- Joins the exhaust port of a laboratory vacuum pump to the customer's pipe, facing straight up.
- Customer's side: KF25 to ISO 2861, with a rim of 40 mm and a recess of 26.2 mm. A standard clamp must close round it.
- Pump's side: G3/4 thread in the roof of an aluminium oil tank. Round the thread lies a ring seat, 33 mm wide and 1.9 mm deep, for a bought O-ring of 27 x 2.5 mm.
- A sheet hood lies 19 mm under the port's face, and gas must pass between.
- Flow: up to 31 m³/h of exhaust with oil mist and water vapour, at about 70 °C.
- Pressure: up to 0.5 bar over atmosphere, never vacuum.
- Fitted and removed with a spanner.
- 3,000 a year.

Only exhaust passes here, at low pressure, so aluminium will do and costs less to buy and turn than stainless steel. I turn the flange from 6061-T6 bar, mill two flats and anodise it against the wet gas.

The bore is 20 mm. A full 25 mm would break through the thread relief, which is 23.6 mm across. At 31 m³/h the gas runs at 0.0086 / 0.000314 = 27 m/s, which costs little pressure.

The relief is the thinnest place, with a 1.8 mm wall. Pressure over the ring seat pulls on it with 0.05 × 855 = 43 N, or 0.3 N/mm² on 125 mm².

The 40 mm collar covers the ring seat and squeezes the O-ring from 2.5 to 1.9 mm. It carries the flats, 36 mm apart. Between collar and rim, a 28 mm neck leaves 13 mm at the outside for the clamp. The thread part ends 12 mm down, 7 mm above the hood.

The model, in CadQuery:

```python
"""Outlet flange."""

from math import radians, tan
import cadquery as cq

G34 = 26.44
PORT_L = 12
KF_D, KF_RIM, KF_RECESS, KF_DEPTH, KF_NECK, KF_ANGLE = 40, 3, 26.2, 2.5, 28, 15  # KF25, ISO 2861
OUTLET_H = 28
OUTLET_COLLAR = 12
PORT_BORE = 20
PORT_FLATS = 36


def flange_profile(height, collar):
    """Radius and height round the outside of a KF25 to G3/4 adaptor; its collar seats at 0."""
    r, rim, back = G34 / 2, height - KF_RIM, (KF_D - KF_NECK) / 2 * tan(radians(KF_ANGLE))
    return [(r - 1.4, -PORT_L), (r, 1.4 - PORT_L), (r, -3), (r - 1.4, -3), (r - 1.4, 0), (KF_D / 2, 0), (KF_D / 2, collar),
            (KF_NECK / 2, collar), (KF_NECK / 2, rim - back), (KF_D / 2, rim), (KF_D / 2, height)]


height = OUTLET_H
collar = OUTLET_COLLAR

flats = (
    cq.Workplane("XY")
    .rarray(1, PORT_FLATS + 10, 1, 2)
    .rect(KF_D, 10)
    .extrude(collar)
)

result = (
    cq.Workplane("XZ")
    .polyline([(0, -PORT_L), *flange_profile(height, collar), (0, height)])
    .close()
    .revolve(360, (0, 0, 0), (0, 1, 0))
    .faces(">Z")
    .workplane(origin=(0, 0, height))
    .cboreHole(PORT_BORE, KF_RECESS, KF_DEPTH)
    .cut(flats)
)
```
